This small piece holds a haptic pen on its wrist. It turns with a cross pin, and the pen spins on a spindle that stands out of its front.

Origin: on the cross pin's axis, in the piece's mid-plane; x along the pen, y up.

- The cross pin is 3.99 mm thick and must not turn or slide in the piece.
- The fork around it is 14 mm wide inside. Spacers and a coiled lead need 2 mm on each side.
- The hollow spindle is 3.98 mm thick, lies on the x axis and is bonded in with a 7 mm root.
- A 0.8 mm lead comes back through the spindle and must get out to the side, into the coil's room, before it reaches the cross pin.
- A 3 mm stop pin lies parallel to the spindle at y = -10.5, 6 mm deep in the front face.
- Load: 30 N at the pen, any direction.
- 20 a year.

Two crossing bores and a passage for the lead have to fit in very little metal, so I mill the piece from 6061-T6, 10 mm thick, which leaves the 2 mm on each side of the fork's gap.

The length follows from what lies in a row. From the cross pin's axis come 2 mm of bore, a 1 mm web, a 4 mm window for the lead, another 1 mm, and a 9 mm deep hole for the spindle: 17 mm in all. A 2 mm drilling joins the spindle's hole to the window, so the lead turns out sideways before it meets the pin.

Round the cross pin the piece is a 6 mm radius. An M3 set screw from the top locks the pin, which can then be drawn out again for a new lead. Below the spindle a heel reaches down to 14 mm. It holds the stop pin in a 7 mm deep hole, with 2 mm of metal underneath.

The model, in FreeCAD:

```python
"""Stylus nose. Turns with the pitch pin, along z; the stylus runs along x. Here z = 0 is a side face, and the brief's mid-plane lies at z = 5."""

import FreeCAD as App
import Part
from FreeCAD import Vector

X, Y, Z = Vector(1, 0, 0), Vector(0, 1, 0), Vector(0, 0, 1)
NOSE_SEAT = 9
NOSE_WAY = 2
NOSE_WINDOW = (4, 5)
NOSE_WIDE, NOSE_R, NOSE_LONG, NOSE_HEEL, STOP_R, PIN_D = 10, 6, 17, 14, 10.5, 3


def hole(point, way, d, depth):
    return Part.makeCylinder(d / 2, depth, Vector(*point), way)


def seat(point, way, d, depth, lead=0.3):
    """A fitting bore with its lead-in."""
    mouth = Part.makeCone(d / 2 + lead, d / 2, lead, Vector(*point), way)
    return mouth.fuse(hole(Vector(*point) + way * lead, way, d, depth - lead))


def drilled(point, way, d, depth):
    """A blind hole that ends in the drill's point."""
    tip = Part.makeCone(d / 2, 0, 0.3 * d, Vector(*point) + way * depth, way)
    return hole(point, way, d, depth).fuse(tip)


back = Part.Arc(Vector(0, NOSE_R, 0), Vector(-NOSE_R, 0, 0), Vector(0, -NOSE_R, 0)).toShape()
front = Part.makePolygon([
    Vector(0, -NOSE_R, 0),
    Vector(NOSE_LONG - 9, -NOSE_HEEL, 0),
    Vector(NOSE_LONG, -NOSE_HEEL, 0),
    Vector(NOSE_LONG, NOSE_R, 0),
    Vector(0, NOSE_R, 0),
])
nose = Part.Face(Part.Wire([back] + front.Edges)).extrude(Z * NOSE_WIDE)

nose = nose.cut(seat((0, 0, NOSE_WIDE), -Z, 4, NOSE_WIDE))
nose = nose.cut(hole((0, NOSE_R, NOSE_WIDE / 2), -Y, 3, NOSE_R))
nose = nose.cut(drilled((NOSE_LONG, 0, NOSE_WIDE / 2), -X, 4, NOSE_SEAT))
nose = nose.cut(hole((NOSE_WINDOW[1], 0, 0), Z, NOSE_WINDOW[0], NOSE_WIDE))
nose = nose.cut(hole((NOSE_LONG, 0, NOSE_WIDE / 2), -X, NOSE_WAY, NOSE_LONG - NOSE_WINDOW[1]))
nose = nose.cut(drilled((NOSE_LONG, -STOP_R, NOSE_WIDE / 2), -X, PIN_D, 7))

result = nose.removeSplitter()
Part.show(result)
```
